Datum: the rear face of a stepper motor's stator stack, and the shaft axis; distances rearward. This part closes the motor's back and holds the rear bearing.

- Stack: octagon, 56.4 mm over flats, 3.3 mm holes every 45° from level at 25.46 mm radius. M3 screws come through the diagonal four and stand out 4.8 mm.
- Bearing: 30 mm outside, from 1 to 10 mm. Retaining ring groove: 31.4 mm, from 12.7 to 14 mm, loaded with 90 N.
- Coil ends, in a plastic insulator 34 mm inside and 45 mm outside over flats, from 0 to 5 mm. Its pin bosses and board posts stand further out, between the directions of the stack's holes.
- Circuit board, 51 mm over flats, from 6.4 to 8 mm; solder pins reach 8.9 mm. It has a 34.2 mm bore, notches of 3.15 mm radius about the diagonal and level stack holes, and one of 2.3 mm radius at the middle of its bottom edge, for the needle.
- A cable socket, already on the board, crosses the top wall: 22.8 mm wide, from 0 to 12.7 mm.
- Encoder: two 4-40 UNC threads, 46 mm apart, level.

Resin is poured in through this part by a needle that must reach the front of the stack. The bearing seat must be true to the stator's teeth. Yearly need: 20,000.

This is a cup, 15.5 mm long, die-cast in A380. Its bore is left rough and is cut to 30.01 mm together with the stator after potting, so it needs no precise fit on the stack. Two cast 3.1 mm pegs in the level holes hold it in place until then.

The socket is already on the board, so the top wall has a notch open at the rim, 0.2 mm wider on each side. The cap slides over it from behind.

The diagonal bosses are tapped M3, 6 mm deep, for 4.8 mm of screw. The encoder threads are 3.6 mm deep. Inside bosses 3.6 mm high keep their drilled holes blind, so resin can't leak out. The bosses end at 9.1 mm, 1.1 mm behind the board.

The floor has two 2.5 mm holes. The lower overlaps a stack hole by 1.6 mm, for a thin needle; air leaves by the upper.

CAD program (build123d, mm):

```python
"""Rear cap, with its rim on the stack's rear face at z = 0, z rearward and y up.

Places that end in _AT are counted from the motor's mounting face, 63.5 mm in front of that.
"""

import functools
import math
from build123d import *

PILOT_H = 1.6
BODY, BODY_R = 56.4, 1.5  # over the flats of the octagon; its corners
FRONT_CAP_L, STACK_L, REAR_CAP_L = 11.5, 52, 15.5
REAR_CAP_AT = FRONT_CAP_L + STACK_L
BODY_L = REAR_CAP_AT + REAR_CAP_L
BORE = 30.01
EDGE, REAR_LEAD_IN = 0.3, 0.5  # lead-in on bores and pilot; where the rotor goes in
SCREW_SQUARE = 36
SCREW_CIRCLE = SCREW_SQUARE / math.sqrt(2)
SCREW_D = 3
SCREW_PITCH = 0.5
TAP_L, TAP_DRILL_L = 6, 8
OUTSIDE_DRAFT, INSIDE_DRAFT = 1.5, 3
CAP_WALL, CAP_FLOOR, CAP_FILLET = 2, 2.8, 0.8
BOSS_R, CHAMBER_R = 2.55, 2  # round each screw and peg; they lead the cap over the insulator's rim
PEG_D, PEG_L, PEG_LEAD_IN = 3.1, 2.5, 0.5  # two cast pegs centre and clock a cap in the stack's spare bolt holes, with 0.1 of play
PEGS = [(side * SCREW_CIRCLE, 0) for side in (1, -1)]
HUB_D, RESIN_RING = 33, 0.7  # the bearing hub stops short of the stack
REAR_EDGE_R = 1
ENCODER_SPAN, ENCODER_D, ENCODER_PITCH = 46, 2.845, 0.635  # two 4-40 UNC holes for an encoder
ENCODER_HOLES = [(side * ENCODER_SPAN / 2, 0) for side in (1, -1)]
ENCODER_TAP_L, ENCODER_DRILL_L, ENCODER_BOSS_D, ENCODER_BOSS_H = 3.6, 4.7, 6, 3.6
FILL_D, FILL_HOLES = 2.5, [(0, -24.2), (0, 20)]  # the resin needle reaches through the first and the stack, air leaves by the second
SHEET = 0.5
POLES = 8
POLE_ANGLE = 360 / POLES
SECTION_SHEETS = 22  # the packs are gauged and matched, so that the rotor's length holds within 0.3
SECTION_L = SECTION_SHEETS * SHEET
MAGNET_T = 3
SPACER_T = 1
ROTOR_L = 4 * SECTION_L + 2 * MAGNET_T + SPACER_T
ROTOR_AT = FRONT_CAP_L + (STACK_L - ROTOR_L) / 2
COLLAR_T = 1.5
CORE_END_AT = ROTOR_AT + ROTOR_L + 0.5  # the rear shoulder stands clear of the packs, so the shaft alone spaces the bearings
BUSHING_T = 1
BEARING_W = 9
COLLAR_AT = ROTOR_AT - COLLAR_T
FRONT_BEARING_AT = COLLAR_AT - BEARING_W
REAR_BEARING_AT = CORE_END_AT + BUSHING_T
RING_T = 1.2
RING_GROOVE_D, RING_GROOVE_W = 31.4, 1.3
WAVE_H = 2
WASHER_T = 0.8
WAVE_AT = REAR_BEARING_AT + BEARING_W
WASHER_AT = WAVE_AT + WAVE_H
REAR_RING_AT = WASHER_AT + WASHER_T
FRONT_GROOVE_AT = FRONT_BEARING_AT - RING_T  # each ring bears on the outer wall of its groove
REAR_GROOVE_AT = REAR_RING_AT + RING_T - RING_GROOVE_W
POST_H = 6.4
BOARD_T = 1.6
BOARD_AT = REAR_CAP_AT + POST_H
WAY_PITCH = 2.54
PINS_AT = BOARD_AT + BOARD_T + WAY_PITCH / 2
SOCKET_D = 8.4
SOCKET_R = 0.8
LEDGE_L = PINS_AT - REAR_CAP_AT
TONGUE_W = 22.8
TONGUE_H = 2.2
NOTCH_PLAY = 0.2
UP = (Align.CENTER, Align.CENTER, Align.MIN)
DOWN = (Align.CENTER, Align.CENTER, Align.MAX)


def slope(degrees):
    return math.tan(math.radians(degrees))


def turned(point, degrees):
    c, s = math.cos(math.radians(degrees)), math.sin(math.radians(degrees))
    return (point[0] * c - point[1] * s, point[0] * s + point[1] * c)


def octagon_corners(flats):
    return [turned((flats / 2, flats / 2 * slope(POLE_ANGLE / 2)), k * POLE_ANGLE) for k in range(POLES)]


def octagon(flats, radius=0):
    with BuildSketch() as outline:
        Polygon(*octagon_corners(flats), align=None)
        if radius:
            fillet(outline.vertices(), radius)
    return outline.sketch


def screw_places():
    return [turned((SCREW_CIRCLE, 0), 45 + 90 * k) for k in range(4)]


def chamber(depth, pads, pad_d, pad_h):
    """The room for the end turns, from a cap's rim at z = 0 up to its floor, which has pads behind its holes."""
    with BuildPart() as room:
        with BuildSketch() as mouth:
            add(octagon(BODY - 2 * CAP_WALL))
            with Locations(*screw_places(), *PEGS):
                Circle(BOSS_R, mode=Mode.SUBTRACT)
            fillet(mouth.vertices(), CHAMBER_R)
        extrude(amount=depth, taper=INSIDE_DRAFT)
        with Locations((0, 0, RESIN_RING)):
            length = depth - RESIN_RING
            Cone(HUB_D / 2, HUB_D / 2 + length * slope(INSIDE_DRAFT), length, align=UP, mode=Mode.SUBTRACT)
        fillet(room.edges().group_by(Axis.Z)[-1], CAP_FILLET)
        with Locations(*[(x, y, depth) for x, y in pads]):
            Cone(pad_d / 2, pad_d / 2 + pad_h * slope(2 * INSIDE_DRAFT), pad_h, align=DOWN, mode=Mode.SUBTRACT)
    return room.part


def rear_chamber():
    return chamber(REAR_CAP_L - CAP_FLOOR, ENCODER_HOLES, ENCODER_BOSS_D, ENCODER_BOSS_H)


def cap_pegs():
    """They hang from a cap's rim at z = 0."""
    with BuildPart() as pegs:
        with Locations(*PEGS):
            Cone(PEG_D / 2 - PEG_L * slope(OUTSIDE_DRAFT), PEG_D / 2, PEG_L, align=DOWN)
        chamfer(pegs.edges().group_by(Axis.Z)[0], PEG_LEAD_IN)
    return pegs.part


def stator_bore():
    """The bore of the potted stator, with a lead-in at each end and the grooves for both retaining rings."""
    r, g = BORE / 2, RING_GROOVE_D / 2
    grooves = [corner for at in (FRONT_GROOVE_AT, REAR_GROOVE_AT) for corner in ((r, at), (g, at), (g, at + RING_GROOVE_W), (r, at + RING_GROOVE_W))]
    with BuildPart() as bore:
        with BuildSketch(Plane.XZ):
            Polygon((0, -PILOT_H), (r + EDGE, -PILOT_H), (r, EDGE - PILOT_H), *grooves,
                    (r, BODY_L - REAR_LEAD_IN), (r + REAR_LEAD_IN, BODY_L), (0, BODY_L), align=None)
        revolve(axis=Axis.Z)
    return bore.part


def socket_notch():
    """The notch in the rear cap's top wall, which the socket's tongue closes."""
    length = LEDGE_L + SOCKET_D / 2 - SOCKET_R
    with BuildPart() as notch:
        with BuildSketch(Plane.XZ.offset(-BODY / 2 + TONGUE_H + 1)):
            Trapezoid(TONGUE_W + 2 * NOTCH_PLAY, length + NOTCH_PLAY, 90 - OUTSIDE_DRAFT, align=(Align.CENTER, Align.MIN))
        extrude(amount=-TONGUE_H - 2)
    return notch.part


def rear_cap_outside():
    with BuildPart() as outside:
        with BuildSketch():
            add(octagon(BODY, BODY_R))
        extrude(amount=REAR_CAP_L, taper=OUTSIDE_DRAFT)
        fillet(outside.edges().group_by(Axis.Z)[-1], REAR_EDGE_R)
    return outside.part


@functools.cache
def make_rear_cap():
    """A cup, from its rim at z = 0."""
    with BuildPart() as cap:
        add(rear_cap_outside())
        add([rear_chamber(), socket_notch()], mode=Mode.SUBTRACT)
        add(cap_pegs())
        with Locations((0, 0, -REAR_CAP_AT)):
            add(stator_bore(), mode=Mode.SUBTRACT)
        with Locations(*screw_places()):
            Cylinder(SCREW_D / 2, TAP_L, align=UP, mode=Mode.SUBTRACT)
            Cylinder((SCREW_D - SCREW_PITCH) / 2, TAP_DRILL_L, align=UP, mode=Mode.SUBTRACT)
        with Locations(*[(x, y, REAR_CAP_L) for x, y in ENCODER_HOLES]):
            Cylinder(ENCODER_D / 2, ENCODER_TAP_L, align=DOWN, mode=Mode.SUBTRACT)
            Cylinder((ENCODER_D - ENCODER_PITCH) / 2, ENCODER_DRILL_L, align=DOWN, mode=Mode.SUBTRACT)
        with Locations(*[(x, y, REAR_CAP_L) for x, y in FILL_HOLES]):
            Cylinder(FILL_D / 2, CAP_FLOOR + 1, align=DOWN, mode=Mode.SUBTRACT)
    return cap.part


result = make_rear_cap()
```
